This part closes the top of a spraying drone's body against rain, sun and pesticide. Datum: the body's centre, in the plane of its four arms.

- The lower shell's rim lies in that plane. It is 232 mm square, its corners cut off at 130 mm from the centre. A lip stands 1.5 mm up, 1.05 mm inside the outline.
- An arm with a 34 mm rubber sleeve leaves through the middle of each cut corner; the shell holds its lower half.
- The frame's top plate lies 20 mm up, with M3 threads beneath it at (±42, ±100).
- Screw heads on the plate reach 21.7 mm.
- A satellite receiver, 36 × 44 mm, centred at (-86, 0), reaches 26.5 mm and must see the sky by radio.

The owner takes this part off for service. 10,000 a year.

Radio must pass and sun must not embrittle the part, so it is moulded in white ASA, 2 mm thick. Only the receiver needs height. The middle is therefore a low valley with its underside at 22 mm, just over the screw heads, and two shoulders run fore and aft with theirs at 28 mm, 1.5 mm above the receiver.

Four bosses under the valley stand on the frame's plate. The M3 screws clamp through them and do not bend the skin. Round the rim a step 0.95 mm from the outside and 1.7 mm deep drops over the shell's lip, so water has to climb to get in. Half-round openings of 34 mm close on the arms' sleeves.

The walls lean 3° and the mould parts at the rim, so the cover draws straight off. The upper edges are rounded to 8 mm.

The part in FreeCAD (millimetres):

```python
"""Top cover."""

import math
import FreeCAD as App
import Part
from FreeCAD import Vector

ARM_Z = 504
BODY_HALF, BODY_CORNER, BODY_ROUND, WALL, BODY_DRAFT = 116, 130, 16, 2, 3
VALLEY_Z = 528
SHOULDER_Z = 534
PLATE_T = 2
CLAMP_H = 18
UPPER_Z = ARM_Z + CLAMP_H
BOOT_D = 34
COVER_SCREWS = [(x, y) for x in (-42, 42) for y in (-100, 100)]
M3_CLEAR = 3.4
X = Vector(1, 0, 0)
Z = Vector(0, 0, 1)


def outline(points):
    """A closed wire through corners (u, v) or (u, v, radius)."""
    corners = [Vector(p[0], p[1], 0) for p in points]
    runs = []
    for i, p in enumerate(points):
        corner = corners[i]
        if len(p) == 2:
            runs.append([corner])
            continue
        radius = p[2]
        before = (corners[i - 1] - corner).normalize()
        after = (corners[(i + 1) % len(corners)] - corner).normalize()
        half_angle = before.getAngle(after) / 2
        reach = radius / math.tan(half_angle)
        middle = (before + after).normalize() * (radius / math.sin(half_angle) - radius)
        runs.append([corner + before * reach, corner + middle, corner + after * reach])
    edges = []
    for i, run in enumerate(runs):
        edges.append(Part.LineSegment(runs[i - 1][-1], run[0]).toShape())
        if len(run) == 3:
            edges.append(Part.Arc(*run).toShape())
    return Part.Wire(edges)


def mirrored(half):
    """The corners of an outline that is symmetric about its v axis."""
    return half + [(-p[0], *p[1:]) for p in reversed(half)]


def post(at, way, d, length, draft=0):
    """A round boss or hole that narrows by its draft."""
    if not draft:
        return Part.makeCylinder(d / 2, length, at, way)
    tip = d / 2 - length * math.tan(math.radians(draft))
    return Part.makeCone(d / 2, tip, length, at, way)


def body_corners(inset):
    a = BODY_HALF - inset
    b, radius = (BODY_CORNER - inset) * math.sqrt(2) - a, BODY_ROUND - inset
    return mirrored([(b, -a, radius), (a, -b, radius), (a, b, radius), (b, a, radius)])


def stem_openings():
    openings = []
    for k in range(4):
        way = App.Rotation(Z, 45 + 90 * k).multVec(X)
        openings.append(post(way * (BODY_CORNER - 6), way, BOOT_D, 10))
    return openings


def cover_form(inset):
    """The cover as a solid: a flat valley between two shoulders that run fore and aft."""
    valley, shoulder = VALLEY_Z - ARM_Z - inset, SHOULDER_Z - ARM_Z - inset
    height = shoulder + 5
    bottom = outline(body_corners(inset))
    top = outline(body_corners(inset + height * math.tan(math.radians(BODY_DRAFT))))
    top.translate(Vector(0, 0, height))
    body = Part.makeLoft([bottom, top], True, True)

    crown = Part.Face(outline(mirrored([(130, -1), (130, shoulder), (62 + inset / 4, shoulder, 14 - inset), (46 + inset / 4, valley, 12 + inset)])))
    crown.rotate(Vector(0, 0, 0), X, 90)
    crown.translate(Vector(0, 130, 0))
    form = body.common(crown.extrude(Vector(0, -260, 0))).Solids[0]

    # the rim around the top, without the long edges that run fore and aft
    rim = [e for e in form.Edges if e.BoundBox.ZMin > 1 and e.Length < 200]
    return form.makeFillet(8 - inset, rim)


plate = UPPER_Z + PLATE_T - ARM_Z
cover = cover_form(0).cut(cover_form(WALL))
cover = cover.cut(Part.Face(outline(body_corners(0.95))).extrude(Vector(0, 0, 1.7)))
for opening in stem_openings():
    cover = cover.cut(opening)
for x, y in COVER_SCREWS:
    cover = cover.fuse(post(Vector(x, y, plate), Z, 6.6, 2.5, -5))
    cover = cover.cut(post(Vector(x, y, plate), Z, M3_CLEAR, 5))

result = cover.removeSplitter()
Part.show(result)
```
